100,000 a year: the shaft of a 400 W servo motor, 3.8 N m peak, 4,500 rpm at most. Stations run rearward from the mounting face.

- **Driven hub:** 14 h6 from -30, stopping at -4.5; key 5 x 5 x 20 centred at -17.5; M4 end thread. It brings 245 N sideways at the key's middle and 98 N along the shaft, either way.
- **Lip seal:** 15 mm, from -2 to 2.
- **Bearings:** 15 bore from 3.5 to 14.5; 12 bore from 81 to 89, with a 12 x 1 circlip behind it.
- **Rotor:** two cores, 16 H6, from 20.3 to 65.3, pressed on from the rear, clocked by a 3 x 3 x 10 key at their joint; a 2.5 thick ring, also pressed on, at each end.
- **Encoder hub:** 8 bore, stopping at 95.5 ± 0.05; M3 set screw at 98.8; nothing beyond 103.

The side load bends the shaft most at the front bearing: 245 N x 26.5 mm on 15 mm gives about 20 MPa. Strength is no problem, so plain C45 turned from bar will do. The bearing, core and hub fits are ground, and the seal's track is induction hardened against wear.

Diameters fall away from a 19 mm collar between 14.5 and 17.8. The collar stops the front bearing on one side and the rotor's first ring on the other. Everything else goes on from its own end.

- The core seat is 16.03 h5, so every core grips by 0.011 to 0.030 mm.
- Behind it the neck is 15.5, so cores pass freely before they start to press. It also makes the rear bearing's shoulder.
- The bearing journals are 15.01 and 12.01, a light press.
- A flat on the 7.98 stub takes the set screw, whose burr then can't jam the hub.
- Reliefs 0.15 deep let the grinding wheel finish at the shoulders of both bearings and the encoder hub.
- For grinding between centres, the rear end has a 60° centre, and the M4 hole in front has a 60° countersink, 6 mm across. With a plain mouth, the shaft would run on the thread's edge, not on a true centre. At 1.7 mm deep the countersink ends short of the keyway, which starts 2.5 mm from the end.

CAD program (CadQuery, mm):

```python
"""Shaft."""

import math
import cadquery as cq

FRAME_Z = 17
LEAD_IN = 0.4
OUTPUT_D, TIP_Z = 13.99, -30
KEY_W, KEY_L, KEY_DEPTH, KEY_Z = 5, 20, 3, -17.5  # DIN 6885 A
KEY_GRIP = 0.03  # P9
END_THREAD, END_THREAD_L, END_DRILL_L = 4, 15, 17.5
TAP_DRILL = {1.6: 1.25, 2: 1.6, 3: 2.5, 4: 3.3}
DRILL_POINT = 140
SPIGOT_L = 3
SPIGOT_END_Z = FRAME_Z + SPIGOT_L
FRONT_BEARING, FRONT_BEARING_Z = (15, 35, 11, 21.4), 3.5
REAR_BEARING, REAR_BEARING_Z = (12, 28, 8, 17.1), 81
FRONT_HUB_Z = FRONT_BEARING_Z + FRONT_BEARING[2]
CLIP_Z = REAR_BEARING_Z + REAR_BEARING[2]
CLIP_GROOVE_D = 11.5
CLIP_GROOVE_W = 1.1
STACK_L = 45
STACK_Z = SPIGOT_END_Z + 0.3
STACK_END_Z = STACK_Z + STACK_L
CORE_BORE = 16
CORE_KEY_W = 3
CORE_KEY_L = 10
CORE_KEY_DEPTH = 1.8
MAGNET_L = STACK_L / 2
BALANCE_T = 2.5
FRONT_JOURNAL_D, REAR_JOURNAL_D = FRONT_BEARING[0] + 0.01, REAR_BEARING[0] + 0.01  # m5
JOURNAL_Z, SEAL_LEAD_IN = -4.5, (0.6, 0.2)  # a driven hub stops here, clear of the pilot; the lead-in: long, deep
COLLAR_D, COLLAR_END_Z = 19, STACK_Z - BALANCE_T
CORE_SEAT_D, CORE_SEAT_END_Z = CORE_BORE + 0.03, STACK_END_Z + BALANCE_T + 1
NECK_D, STUB_D = 15.5, 7.98
STUB_FLAT_Y, STUB_FLAT_L = 3.5, 4
CENTRE_D, THREAD_CENTRE_D = 2.5, 6  # 60 degree centres for grinding: rear end, and mouth of the end thread
RELIEF_W, RELIEF_DEPTH = CLIP_GROOVE_W, 0.15  # one blade cuts all grooves
HUB_Z = 95.5
SET_SCREW_Z = 98.8
DISC_Z = 102
DISC_T = 1
SHAFT_END_Z = DISC_Z + DISC_T


def lean(height, angle):
    return height * math.tan(math.radians(angle))


def on_top(x, y, z):
    """A plane that looks up, its x along the shaft."""
    return cq.Plane(origin=(x, y, z), xDir=(0, 0, 1), normal=(0, 1, 0))


KEY_SEAT = on_top(0, OUTPUT_D / 2 - KEY_DEPTH, KEY_Z)
CORE_KEY_SEAT = on_top(0, CORE_BORE / 2 - CORE_KEY_DEPTH, STACK_Z + MAGNET_L)


def turned(points):
    """A solid of revolution about Z through (radius, z)."""
    return cq.Workplane("XZ").polyline(points).close().revolve(360, (0, 0, 0), (0, 1, 0))


def tapped_hole(size, thread, drilled, centre_d, z):
    """A centred, tapped blind hole that runs up from z, with its drill's point."""
    r, drill_r, centre_r = size / 2, TAP_DRILL[size] / 2, centre_d / 2
    return turned([
        (0, z), (centre_r, z), (r, z + lean(centre_r - r, 60)), (r, z + thread), (drill_r, z + thread),
        (drill_r, z + drilled), (0, z + drilled + lean(drill_r, 90 - DRILL_POINT / 2))])


SHAFT_STEPS = [  # diameter, from, to
    (OUTPUT_D, TIP_Z, JOURNAL_Z), (FRONT_JOURNAL_D, JOURNAL_Z, FRONT_HUB_Z), (COLLAR_D, FRONT_HUB_Z, COLLAR_END_Z),
    (CORE_SEAT_D, COLLAR_END_Z, CORE_SEAT_END_Z), (NECK_D, CORE_SEAT_END_Z, REAR_BEARING_Z),
    (REAR_JOURNAL_D, REAR_BEARING_Z, HUB_Z), (STUB_D, HUB_Z, SHAFT_END_Z)]
SHAFT_GROOVES = [  # root diameter, from: grinding reliefs at the shoulders, and the circlip's groove
    (FRONT_JOURNAL_D - 2 * RELIEF_DEPTH, FRONT_HUB_Z - RELIEF_W),
    (REAR_JOURNAL_D - 2 * RELIEF_DEPTH, REAR_BEARING_Z), (CLIP_GROOVE_D, CLIP_Z), (STUB_D - 2 * RELIEF_DEPTH, HUB_Z)]
SHAFT_KEYWAYS = [(KEY_SEAT, KEY_L, KEY_W - KEY_GRIP), (CORE_KEY_SEAT, CORE_KEY_L, CORE_KEY_W - KEY_GRIP)]

outline = [(0, TIP_Z)]
for d, start, end in SHAFT_STEPS:
    r = d / 2
    if start == JOURNAL_Z:
        long, deep = SEAL_LEAD_IN
        outline += [(r - deep, start), (r, start + long), (r, end)]
    elif d == COLLAR_D:
        outline += [(r, start), (r, end)]
    elif start < FRONT_HUB_Z:
        outline += [(r - LEAD_IN, start), (r, start + LEAD_IN), (r, end)]
    else:
        outline += [(r, start), (r, end - LEAD_IN), (r - LEAD_IN, end)]
outline.append((0, SHAFT_END_Z))

shaft = turned(outline)
for d, start in SHAFT_GROOVES:
    shaft = shaft.cut(
        cq.Workplane("XY", origin=(0, 0, start)).circle(COLLAR_D / 2).circle(d / 2).extrude(RELIEF_W))
for seat, length, width in SHAFT_KEYWAYS:
    shaft = shaft.cut(cq.Workplane(seat).slot2D(length, width).extrude(width))
shaft = shaft.cut(
    cq.Workplane(on_top(0, STUB_FLAT_Y, SET_SCREW_Z)).box(STUB_FLAT_L, STUB_D, 1, centered=(True, True, False)))
shaft = shaft.cut(tapped_hole(END_THREAD, END_THREAD_L, END_DRILL_L, THREAD_CENTRE_D, TIP_Z))
shaft = shaft.cut(
    turned([(0, SHAFT_END_Z), (CENTRE_D / 2, SHAFT_END_Z), (0, SHAFT_END_Z - lean(CENTRE_D / 2, 60))]))

result = shaft
```
